- Joins a driven pulley to the next link of a robot arm, through the joint's bearing; cables run through its middle.
- Datum: joint axis; z = 0 is the outer face of the fixed plate, z positive into the housing.
- Bearing: crossed roller, 40 × 65 × 10 mm, from z = 3.1 to 13.1; inner ring 47.5 mm outside. The plate's opening in front of it is 57.5 mm.
- Next link: face at z = −4; recess 40 × 1.7 mm; 24 mm cable hole.
- Pulley: face at z = 13.1, recess 40 × 2 mm; it must clamp the inner ring.
- Through all three: six M4 bolts on a 32 mm circle, and a 4 mm dowel on that circle, midway between two bolts.
- A cable sleeve 23.8 mm across has a collar 25 × 1.5 mm that ends at z = 15.
- Loads: 32 N m of torque, 40 N m of tilt.
- Splashes from outside. 600 a year.

Everything here is round about one axis, so the hub is turned, then drilled and anodised. The bolt holes leave only 1.75 mm to the cable way and to the journal, and 1.15 mm at the recess for the sleeve's collar, which is why I take 7075.

The journal is 40 mm across and ends at z = 13, 0.1 mm short of the ring's face. The pulley therefore presses on the ring, not on the hub. Spigots of 39.96 mm centre pulley and link.

Torque goes through friction, and the least lever is at the ring's faces, 22 mm in the mean: six bolts at 4 kN, with 0.15 at that radius, hold 79 N m. The dowel backs them up.

Against splashes the flange is 64 mm across and covers the plate's opening with a 0.5 mm gap. Behind it a 56.9 mm step fills the opening to 0.3 mm all round, so water meets a bend before it reaches the bearing's seal. A recess 25.2 × 1.5 mm takes the sleeve's collar.

The part in CadQuery (millimetres):

```python
"""Large hub."""

import cadquery as cq

CLEAR = {2.5: 2.9, 3: 3.4, 4: 4.5, 5: 5.5}
LEAD_IN = 0.4
PLAY = 0.04
BOND_GAP = 0.02  # added to the dowel's hole, for the retaining compound
PILOT = 1.5
SPIGOT = 2
HUB_GAP = 0.5
PINCH = 0.1  # both rings of the bearing stand this proud of their seats, so that the narrowest bearing is still clamped
SLEEVE_COLLAR = 0.6
SLEEVE_COLLAR_LONG = 1.5

bore, width, inner_seat, outer_seat, lip, way = 40, 10, 47.5, 57.5, 3, 24
bolt, bolts, circle, dowel = 4, 6, 32, 4
JOINT_GAP = 4
hub_flange = 64

boss_top = lip + width
start, end = -JOINT_GAP - PILOT, boss_top + SPIGOT
c, fit, flange = LEAD_IN, (bore - PLAY) / 2, hub_flange / 2
seal, shoulder = outer_seat / 2 - 0.3, lip + PINCH
recess = way / 2 + SLEEVE_COLLAR

# From the pilot that enters the next link to the spigot that enters the pulley.
hub_profile = [
    (fit - c, start), (fit, start + c), (fit, -JOINT_GAP),
    (flange - c, -JOINT_GAP), (flange, -JOINT_GAP + c), (flange, -HUB_GAP - c), (flange - c, -HUB_GAP),
    (seal, -HUB_GAP), (seal, lip - HUB_GAP), (inner_seat / 2, lip - HUB_GAP), (inner_seat / 2, shoulder),
    (bore / 2, shoulder), (bore / 2, boss_top), (fit, boss_top + c), (fit, end - c), (fit - c, end),
]

# From the spigot's end: the recess for the sleeve's collar, and the cable way.
hub_bore = [(recess, end), (recess, end - SLEEVE_COLLAR_LONG), (way / 2, end - SLEEVE_COLLAR_LONG), (way / 2, start)]

hub = (
    cq.Workplane("XZ")
    .polyline(hub_profile + hub_bore)
    .close()
    .revolve(360, (0, 0, 0), (0, 1, 0))
    .faces(">Z")
    .workplane(origin=(0, 0, end))
    .polarArray(circle / 2, 180 / bolts, 360, bolts)
    .hole(CLEAR[bolt])
    .faces(">Z")
    .workplane(origin=(0, 0, end))
    .pushPoints([(-circle / 2, 0)])
    .hole(dowel + BOND_GAP)
)

result = hub
```
